Design the stiff shell of the calf cuff. It wraps the calf from behind, lined with a 10 mm pad, and two straps close it in front. Datum: the line of two M4 threads in the shoe behind it, and the shell's fore-and-aft centreline.

The shoe's seat is flat for 46 mm, then bends forward on both sides at 45 mm radius, for a shell 136 wide outside. Its back threads are 9 mm either side of the centreline. Each side has one more M4 thread, 13 below the datum and 63 degrees round the bend.

The straps are 46 wide, centred 14 above and 44 below the datum. They pivot on 4 mm rivets at the shell's front edges. Together they pull 578 N forward. The shell touches clothing and is disinfected. We make 200 a year.

The straps pull the shell's sides forward, which draws its bends off the shoe and closes the U. Each side takes 289 N. Held only at the back screws, that would act on 58 mm and give 229 MPa in a 2 mm sheet. The shoe's threads round the bends cut the lever to about 5 mm, so 2 mm is enough and I put a screw in each.

The shell is a U, 136 wide and 84 deep. Its height is 110 mm, which covers both straps with 3 mm beyond their outer edges. Front corners are rounded to 12 mm for the skin's sake. Rivet holes of 4.2 mm lie 12 mm from the front edges.

It curves one way only, so it can be cut flat by laser, holes included, and then rolled. The bend is 22 times the sheet's thickness, which 6061-T6 takes without annealing. Powder coating covers the metal against sweat and disinfectant.

The part in build123d (millimetres):

```python
"""Calf shell. The origin lies on one front edge, amid the sheet's thickness and height: 15 below the brief's datum and 67 beside the centreline. X runs backward, Z up."""

import math
from build123d import *

CUFF_T = 2
CUFF_R = 45
CALF_W = 136
CALF_DEPTH = 84
CALF_H = 110
CALF_DROP = 15
PAD_T = 10
RIVET_END = 12
CUFF_STRAPS = (-29, 29)
CALF_HORN_ANGLE = 63
CALF_HORN_DROP = 13
CLEAR = {3: 3.4, 4: 4.5, 5: 5.5, 6: 6.6, 8: 9}
CUT = Mode.SUBTRACT


def sin(degrees):
    return math.sin(math.radians(degrees))


def cos(degrees):
    return math.cos(math.radians(degrees))


def run_of(path):
    return sum(abs(math.radians(p[1])) * p[0] if isinstance(p, tuple) else p for p in path)


def station(path, s):
    """The place s along a path: X runs along it, Y across the band's thickness."""
    x = y = heading = 0
    for part in path:
        step = min(s, run_of([part]))
        if isinstance(part, tuple):
            r = math.copysign(part[0], part[1])
            turned = heading + math.degrees(step / r)
            x, y, heading = x + r * (sin(turned) - sin(heading)), y - r * (cos(turned) - cos(heading)), turned
        else:
            x, y = x + step * cos(heading), y + step * sin(heading)
        s -= step
    return Pos(x, y, 0) * Rot(0, 0, heading)


def edge_at(heights, share):
    """An edge of a band, which waves evenly through its heights."""
    k = min(int(share * (len(heights) - 1)), len(heights) - 2)
    return heights[k] + (heights[k + 1] - heights[k]) * (1 - cos(180 * (share * (len(heights) - 1) - k))) / 2


def band(path, t, low, high, corner=0, holes=()):
    """low, high: the edges, each a height or a list of heights. holes: (distance along, height, diameter, and a slot's length across the band)."""
    length, waves = run_of(path), isinstance(low, list)
    bottom, top = (min(low) - 1, max(high) + 1) if waves else (low, high)
    with BuildPart() as strip:
        with BuildSketch(Plane.XY.offset(bottom)):
            with BuildLine():
                for side in (-t / 2, t / 2):
                    for k, part in enumerate(path):
                        points = [(station(path, run_of(path[:k]) + f * run_of([part])) * Pos(0, side)).position for f in (0, 0.5, 1)]
                        ThreePointArc(*points) if isinstance(part, tuple) else Line(points[0], points[2])
                for s in (0, length):
                    Line(*[(station(path, s) * Pos(0, side)).position for side in (-t / 2, t / 2)])
            make_face()
        extrude(amount=top - bottom)
        if waves:
            count = round(length / 7)
            for k in range(-1, count + 2):
                z0, z1 = [edge_at(heights, min(max(k / count, 0), 1)) for heights in (low, high)]
                with BuildSketch(Plane(station([*path, 10], length * k / count) * Plane.YZ.location)):
                    with Locations((0, (z0 + z1) / 2)):
                        Rectangle(t + 4, z1 - z0)
            loft(mode=Mode.INTERSECT)
        if corner:
            fillet([e for e in strip.edges() if abs(e.length - t) < 0.01 and abs(e.tangent_at(0).Z) < 0.01 and any(
                math.dist(tuple(e.center())[:2], tuple(station(path, s).position)[:2]) < 0.01 for s in (0, length))], corner)
        for s, z, d, *long in holes:
            spans = {side: math.dist(*[(station(path, s + way * d / 2) * Pos(0, side)).position for way in (-1, 1)]) for side in (-t / 2 - 1, t / 2 + 1)}
            if max(spans.values()) > d + 1:  # in a thick bend a hole opens on the outside and closes on the inside
                for side, span in spans.items():
                    with BuildSketch(Plane(station(path, s) * Pos(0, side, z) * Rot(90, 0, 0))):
                        Circle(d / 2)
                        scale(by=(span / d, 1, 1))
                loft(mode=CUT)
                continue
            with BuildSketch(Plane(station(path, s) * Pos(0, 0, z) * Rot(90, 0, 0))):
                SlotOverall(long[0], d, rotation=90) if long else Circle(d / 2)
            extrude(amount=(t + 1) / 2, both=True, mode=CUT)
    return strip.part


def u_path(width, r, depth):
    """A U from one tip to the other, on the band's middle."""
    return [depth - r, (r, 90), width - 2 * r, (r, 90), depth - r]


def inset(path, by):
    """The path of a band that lies inside another's bends."""
    return [(p[0] - by, p[1]) if isinstance(p, tuple) else p for p in path]


def cuff(path, height, screws, horns):
    """Shell and pad, from the outer tip. screws: along the flat back from its middle, and along the limb; horns: more screws, by their angle round the outer (-) or inner (+) bend."""
    def layer(path, t, grow, rivet, screw):
        back = run_of(path[:2]) + path[2] / 2
        holes = [(s, z, rivet) for s in (RIVET_END, run_of(path) - RIVET_END) for z in CUFF_STRAPS] + [(back + s, z, screw) for s, z in screws]
        holes += [(back + math.copysign(path[2] / 2, angle) + path[1][0] * math.radians(angle), z, screw) for angle, z in horns]
        return dict(path=path, t=t, low=-height / 2 - grow, high=height / 2 + grow, corner=12 + grow, holes=holes)
    return layer(path, CUFF_T, 0, 4.2, CLEAR[4]), layer(inset(path, (CUFF_T + PAD_T) / 2), PAD_T, 4, 10, 10)


CUFF_BEND = CUFF_R - CUFF_T / 2
CALF_SCREWS = [(s, CALF_DROP) for s in (-9, 9)]
CALF_HORN_SCREWS = [(way * CALF_HORN_ANGLE, CALF_DROP - CALF_HORN_DROP) for way in (-1, 1)]
CALF_SHELL, CALF_PAD = cuff(u_path(CALF_W - CUFF_T, CUFF_BEND, CALF_DEPTH - CUFF_T / 2), CALF_H, CALF_SCREWS, CALF_HORN_SCREWS)

result = band(**CALF_SHELL)
```
